This piece forms the back and sides of an outdoor, wall-hung battery cabinet, 600 wide, 800 high and 300 deep over its door; 1,000 are needed a year, at 14 kg or less. Measured from the wall, the underside and the upright centre line, it takes four M10 anchors on a centred 560 x 760, each up to 2 mm off, a roof and floor welded between its sides, a door seal that needs a flat face 293.5 from the wall and 282 either side of the centre, and on the right three hinge blocks, seated 279.3 from the centre, whose M4 screws lie 278 from the wall, 11 and 33 above and below heights of 75, 400 and 725. On the left the door's two locks, at heights of 110 and 690, hook behind the front edge, on thin strikers bonded to a face 270.5 from the wall. Loaded, the cabinet weighs 165 kg and must bear three times that, and rain mustn't stand against the seal.

Back and sides come from one sheet of DC01, 1.52 thick, laser-cut and folded, so the only long seams are at roof and floor. It weighs about 12 kg; 2 mm sheet would pass 15.

Each front edge folds inward, forward and outward into a channel 22 wide. Water runs down it outside the seal, the 8 mm lip gives the seal its face, and the web between seats the hinge blocks. The twelve 4.5 mm hinge holes are drilled in a jig after folding, so that the three hinges stand in line.

Wall holes of 14 leave an M10 bolt 2 mm each way. Three times 165 kg puts 1,210 N on each of four bolts, or 80 MPa of bearing on 10 x 1.52, if they share it alike; a proof load has to show that. The front corners are cut to meet the channels of roof and floor, and the welded shell is powder coated.

CAD program (FreeCAD, mm):

```python
"""Body. The holes of the three hinges are drilled after folding, so that they stand in line.
The origin lies on the centre line at mid-height, 400 above the underside, in the plane of the door's face, 300 from the wall; y runs toward the wall, z up."""

from math import cos, tan

import FreeCAD as App
import Part
from FreeCAD import Vector

T, R = 1.52, 1.5
FOLD = T + R
CLEAR = {4: 4.5, 5: 5.5, 6: 6.6, 8: 9, 10: 11}
WIDTH, HEIGHT, DEPTH = 600, 800, 300
FACE_Y = 28
GASKET_GAP = 5
TUBE_W = 22.225
RIM, LIP, LIP_Y = TUBE_W, 8, T + GASKET_GAP  # rain channel round the opening
WALL_HOLES = (560, 760)
WALL_HOLE = 14  # each anchor may lie 2 off its place
HINGES = (-325, 0, 325)
PIVOT_Y = 17.5
BLOCK_PITCH = 22
BLOCK_SCREWS = [(4.5, (k - 1.5) * BLOCK_PITCH) for k in range(4)]  # from the hinge pin's axis toward the wall, and from the hinge's height upward


def folded(points, t, r):
    """The section of a sheet t thick, bent at the corners of its middle line with the inner radius r."""
    path = [Vector(x, y, 0) for x, y in points]
    ways = [(b - a).normalize() for a, b in zip(path, path[1:])]
    half = [Vector(-w.y, w.x, 0) * (t / 2) for w in ways]
    edges = []
    for side in (1, -1):
        last = path[0] + half[0] * side
        for k in range(len(path) - 2):
            corner = path[k + 1]
            angle = ways[k].getAngle(ways[k + 1])
            setback = (r + t / 2) * tan(angle / 2)
            inward = (ways[k + 1] - ways[k]).normalize()
            centre = corner + inward * ((r + t / 2) / cos(angle / 2))
            start = corner - ways[k] * setback + half[k] * side
            edges.append(Part.LineSegment(last, start).toShape())
            last = corner + ways[k + 1] * setback + half[k + 1] * side
            middle = centre - inward * (start - centre).Length
            edges.append(Part.Arc(start, middle, last).toShape())
        edges.append(Part.LineSegment(last, path[-1] + half[-1] * side).toShape())
    for k in (0, -1):
        edges.append(Part.LineSegment(path[k] + half[k], path[k] - half[k]).toShape())
    return Part.Face(Part.Wire(Part.sortEdges(edges)[0]))


def channel(half, side):
    """The middle line of the rain channel, from its lip to the wall that stands half from the cabinet's middle."""
    corners = [(RIM - LIP, LIP_Y), (RIM - T / 2, LIP_Y), (RIM - T / 2, FACE_Y), (T / 2, FACE_Y)]
    return [(side * (half - inset), y + T / 2) for inset, y in corners]


def corner_seam():
    """The weld between a side's channel and the roof's or floor's, as distances from that side and from the roof."""
    return [(FOLD, 0), (FOLD, FOLD), (RIM - FOLD, RIM - FOLD), (RIM, RIM - FOLD)]  # drawn without the bead that fills the reliefs at the bends


CORNERS = [(-1, -1), (-1, 1), (1, -1), (1, 1)]


def body_blank():
    """Back and sides in one sheet, each side ending in the rain channel."""
    x, y = WIDTH / 2 - T / 2, DEPTH - T / 2
    section = folded([*channel(WIDTH / 2, -1), (-x, y), (x, y), *channel(WIDTH / 2, 1)[::-1]], T, R)
    section.translate(Vector(0, 0, -HEIGHT / 2))
    body = section.extrude(Vector(0, 0, HEIGHT))
    for sx, sz in CORNERS:
        points = [Vector(sx * (WIDTH / 2 - u), FACE_Y + FOLD, sz * (HEIGHT / 2 - v)) for u, v in [*corner_seam(), (RIM, 0)]]
        notch = Part.Face(Part.makePolygon(points + points[:1])).extrude(Vector(0, -FACE_Y, 0))
        body = body.cut(notch)
        # the top channel drains over the ends of the upright ones
        length, width, height = 2 * FOLD, FACE_Y + T - LIP_Y - 2 * FOLD, RIM - T
        middle = Vector(sx * (WIDTH / 2 - RIM), (LIP_Y + FACE_Y + T) / 2, sz * (HEIGHT - RIM + T) / 2)
        drain = Part.makeBox(length, width, height, middle - Vector(length, width, height) * 0.5)
        body = body.cut(drain)
    holes = [
        Part.makeCylinder(WALL_HOLE / 2, T, Vector(sx * WALL_HOLES[0] / 2, DEPTH, sz * WALL_HOLES[1] / 2), Vector(0, -1, 0))
        for sx, sz in CORNERS
    ]
    return body.cut(holes)


screw_holes = [
    Part.makeCylinder(CLEAR[4] / 2, T, Vector(WIDTH / 2 - RIM, PIVOT_Y + dy, z + dz), Vector(1, 0, 0))
    for z in HINGES
    for dy, dz in BLOCK_SCREWS
]

result = body_blank().cut(screw_holes)
Part.show(result)
```
